The sole of a patient's foot rests on this part while a machine bends the knee. The datum is the heel pivot, with x toward the toes.

- Pivot: an M6 press-in stud, which needs a 5.96 mm hole. The foot turns 30° each way about it and is clamped there.
- Behind the part lies a bracket that supports it up to 120 mm from the pivot. The bracket's side flanks begin 91 mm to each side and end at x = 70 mm; the turning must stop against them.
- A plastic dock for the hand control is fixed behind it by two M3 screws at x = 152 and 202 mm. Nothing may stand proud under the foot.
- Load: 150 N from the ball of the foot at x = 200 mm.
- Adult feet, bare or in socks; daily disinfectant.
- Build rate: 1,200 a year.

A flat sole needs no form, so I cut it by laser from 3 mm 5052 sheet, which is light at the end of a moving leg and resists cleaning fluid. Powder coat gives it a surface that wipes clean.

It is 322 mm long, from 18 mm behind the pivot to 304 mm ahead, and 109 mm across at the ball. The outline also sets the turning stop. At 106 mm from the pivot the half width is 43.6 mm. Turned by 30°, that edge stands 106 × 0.5 + 43.6 × 0.866 = 91 mm to the side and meets the flank.

Beyond the bracket the plate is a cantilever: 150 N × 80 mm = 12 N m on a section about 90 mm wide, or 89 MPa, less than half of yield.

The dock's screw holes are countersunk to 6.8 mm on the foot side. The edges are brushed by hand, since skin touches them.

The model, in build123d:

```python
"""Foot plate. The origin lies 12 mm ahead of the heel pivot; the foot rests on the face at z = 0."""

from math import radians, tan
from build123d import *

CLEAR = {3: 3.4, 4: 4.5, 5: 5.5, 6: 6.6}  # clearance holes
SHEET_T = 3
STUD_HOLE = 5.96
DOCK_SINK = 6.8
HEEL_X = -12
DOCK_SCREWS = [(140, 0), (190, 0)]


def rounded(corners):
    """A polygon from rows of x, y and corner radius."""
    turn = sum(a[0] * b[1] - a[1] * b[0] for a, b in zip(corners, corners[1:] + corners[:1]))
    points = corners if turn > 0 else corners[::-1]
    edges, ends = [], []
    for a, b, c in zip(points[-1:] + points, points, points[1:] + points[:1]):
        corner = Vector(b[:2])
        u, v = (corner - Vector(a[:2])).normalized(), (Vector(c[:2]) - corner).normalized()
        cut = b[2] * tan(radians(u.get_angle(v)) / 2)
        ends.append((corner - u * cut, corner + v * cut, u))
    for (start, end, u), following in zip(ends, ends[1:] + ends[:1]):
        edges += [Edge.make_tangent_arc(start, u, end)] if (end - start).length > 1e-6 else []
        edges.append(Edge.make_line(end, following[0]))
    return Face(Wire(edges))


def both_sides(half):
    return half + [(x, -y, r) for x, y, r in reversed(half) if y]


def foot_plate_outline():
    return rounded(both_sides([(-30, 31, 28), (215, 56, 150), (292, 40, 38)]))


with BuildPart() as part:
    extrude(foot_plate_outline(), amount=SHEET_T)
    with Locations((HEEL_X, 0)):
        Hole(STUD_HOLE / 2)  # clinch stud
    with Locations(-Plane.XY), Locations(DOCK_SCREWS):
        CounterSinkHole(CLEAR[3] / 2, DOCK_SINK / 2, counter_sink_angle=90)

result = part.part
```
